- Covers a motor's circuit board and the leads along the back of a gimbal arm.
- Datum: motor axis on the arm's flat back; x runs up the arm.
- The arm's outline is a 46 mm disc with a 22 mm wide strip rising from it. At x = 56.4 the back leans forward by 58°, round an R6 corner, and runs on for 42.6 mm.
- M2 threads in the arm: x = −5.1, y = ±19.1; x = 38, y = 0; and on the slope's middle, 20 mm past the corner.
- At the slope's far end, a fixed housing passes 2 mm above the arm's surface as the arm turns.
- No load but handling and wind.
- Outdoors, 500 a year.

With 2 mm under the fixed housing, the cover has to be thin. A 1 mm sheet leaves about 1.1 mm there.

The arm has one corner, so one bend makes the cover: 58° with an inside radius of 6 mm, which lies on the arm's own rounding. The flat part is a 46 mm disc that blends into the 22 mm strip by R8, and the edges follow the arm so that the channel is closed all along.

Screw heads may stand proud here, as the threads lie away from the housing. So the four holes are plain, 2.2 mm across, and the laser cuts them with the outline before bending. No drilling follows. Anodising protects the sheet outdoors.

CAD program (CadQuery, mm):

```python
"""Yaw arm cover."""

import math
import cadquery as cq

M2_CLEAR = 2.2
HEAD_AHEAD = 19  # the camera stands ahead of the yaw axis, and so balances the roll motor
YAW_BOTTOM = 68.5
YAW_ARM_W = 22
SLOPE = 32
SLOPE_Y = 20
YAW_ARM_T = 10.5
YAW_COVER_T = 1
YAW_COVER_R = 6
YAW_COVER_Y = 23
ROLL_D, ROLL_SCREW_R = 46, 19.8
BRIDGE_Y = 49
BRIDGE_T = 7.6
ARM_ISLAND = 38
SLOPE_ISLAND = 20
BELL_H = 11
BRIDGE_BACK = BRIDGE_Y + BRIDGE_T
ROLL_FACE = BRIDGE_BACK + BELL_H - HEAD_AHEAD


def polar(radius, angle):
    return radius * math.cos(math.radians(angle)), radius * math.sin(math.radians(angle))


ROLL_COVER_SCREWS = [polar(ROLL_SCREW_R, a) for a in (-75, 75)]


def slope_z(y, above=0):
    """Height of the yaw arm's sloping underside at y, or of a face so far above it."""
    return YAW_BOTTOM - (y - SLOPE_Y) * math.tan(math.radians(SLOPE)) + above / math.cos(math.radians(SLOPE))


SHOULDER_Z = slope_z(ROLL_FACE + YAW_ARM_T, YAW_ARM_T)
SLOPE_L = (ROLL_FACE + YAW_ARM_T - YAW_COVER_Y) / math.cos(math.radians(SLOPE))

way_x, way_z = polar(1, SLOPE - 90)
out_x, out_z = polar(1, SLOPE)
ARM_TOP = cq.Plane(origin=(SHOULDER_Z, 0, 0), xDir=(way_x, 0, way_z), normal=(out_x, 0, out_z))

YAW_COVER_SCREWS = [(-x, y) for x, y in ROLL_COVER_SCREWS] + [(ARM_ISLAND, 0)]


def bent_cover(diameter, width, thickness, run, radius, angle, tail):
    """A keyhole of sheet on z = 0 that turns down by angle round the arm's corner at x = run, and goes on for tail."""
    setback = radius * math.tan(math.radians(angle / 2))
    bend_x = run - setback

    def on_bend(r, turned):
        x, z = polar(r, 90 - turned)
        return bend_x + x, z - radius

    dx, dz = polar(tail - setback, -angle)
    strip = (
        cq.Workplane("XZ")
        .moveTo(0, 0)
        .lineTo(bend_x, 0)
        .threePointArc(on_bend(radius, angle / 2), on_bend(radius, angle))
        .line(dx, dz)
        .line(*polar(thickness, 90 - angle))
        .line(-dx, -dz)
        .threePointArc(on_bend(radius + thickness, angle / 2), (bend_x, thickness))
        .lineTo(0, thickness)
        .close()
        .extrude(width / 2, both=True)
    )
    return (
        cq.Workplane("XY")
        .circle(diameter / 2)
        .extrude(thickness)
        .union(strip)
        .edges("|Z")
        .fillet(8)
    )


YAW_COVER = (ROLL_D, YAW_ARM_W, YAW_COVER_T, SHOULDER_Z, YAW_COVER_R, 90 - SLOPE, SLOPE_L)

blank = bent_cover(*YAW_COVER)
arm_holes = (
    cq.Workplane("XY")
    .pushPoints(YAW_COVER_SCREWS)
    .circle(M2_CLEAR / 2)
    .extrude(2 * YAW_COVER_T, both=True)
)
slope_hole = (
    cq.Workplane(ARM_TOP)
    .center(SLOPE_ISLAND, 0)
    .circle(M2_CLEAR / 2)
    .extrude(2 * YAW_COVER_T, both=True)
)

result = blank.cut(arm_holes).cut(slope_hole)
```
